One end of a brush roller is driven; this part closes the other end and carries it in a bearing.

The roller's bar has a hexagonal hole, 10 mm across flats. Four strips lie in grooves round it, with their feet between 7.4 and 10.5 mm from the axis, and they must not creep out of the end. Take the bar's end face as z = 0, outward positive. A 688 bearing (8 x 16 x 5 mm) sits at z = 3 to 8, in a cap whose face is at z = 2.3. The cap stands still and must not be rubbed.

Speed is 1,300 rpm, and the bearing takes up to 18 N across the axis. The roller is lifted out often to clear hair, and the bearing should come away with it. Quantity: 6,000 a year.

The plug combines a hexagon for the bar, a flange for the strips and a journal for the bearing, moulded in acetal as one piece.

The hexagon is 10.08 mm across flats, 0.08 mm over its hole, and 9 mm long. Only its first 3 mm are full size; the rest tapers and leads the plug in. The flange is 21.2 mm across and covers the strips' feet. It is 1.8 mm thick, which leaves 0.5 mm to the standing cap.

A 10 mm collar from there to z = 3 touches only the bearing's inner ring. The journal is 8.05 mm for an 8 mm bore, so the bearing stays on when the roller is lifted out, and its end is chamfered by 0.4 mm for pressing. At its root, 18 N at 2.5 mm causes about 1 MPa.

A 4.6 mm hole from the hidden end to z = 6 keeps the walls even, so the journal doesn't sink as it cools.

The model, in FreeCAD:

```python
"""Idle plug."""

import FreeCAD as App
import Part
from FreeCAD import Vector
from math import cos, pi, radians, sin, tan


def step(point, length, angle):
    return point[0] + length * cos(radians(angle)), point[1] + length * sin(radians(angle))


DRAFT = 0.6
CORE_AF = 21
CORE_HEX = 10
PLUG_FLANGE = 1.8


def disc(d, z0, z1):
    return Part.makeCylinder(d / 2, z1 - z0, Vector(0, 0, z0))


def hexagon(across, z):
    points = [Vector(*step((0, 0), across / 2 / cos(pi / 6), 60 * k), z) for k in range(6)]
    return Part.makePolygon(points + points[:1])


def roller_plug(length=9):
    across = CORE_HEX + 0.08
    end_across = across - 2 * (length - 3) * tan(radians(DRAFT))
    flange = disc(CORE_AF + 0.2, 0, PLUG_FLANGE)
    straight = Part.Face(hexagon(across, -3)).extrude(Vector(0, 0, 3))
    tapered = Part.makeLoft([hexagon(end_across, -length), hexagon(across, -3)], True, True)
    return flange.multiFuse([straight, tapered])


shoulder = disc(10, PLUG_FLANGE, 3)
seat = disc(8.05, 3, 8)  # seat of a 688 bearing
top_edges = [e for e in seat.Edges if abs(e.BoundBox.ZMin - 8) < 0.01]
seat = seat.makeChamfer(0.4, top_edges)

plug = roller_plug().multiFuse([shoulder, seat]).removeSplitter()
bore = Part.makeCone(4.6 / 2, 4.6 / 2 - 15 * tan(radians(DRAFT)), 15, Vector(0, 0, -9))

result = plug.cut(bore)
Part.show(result)
```
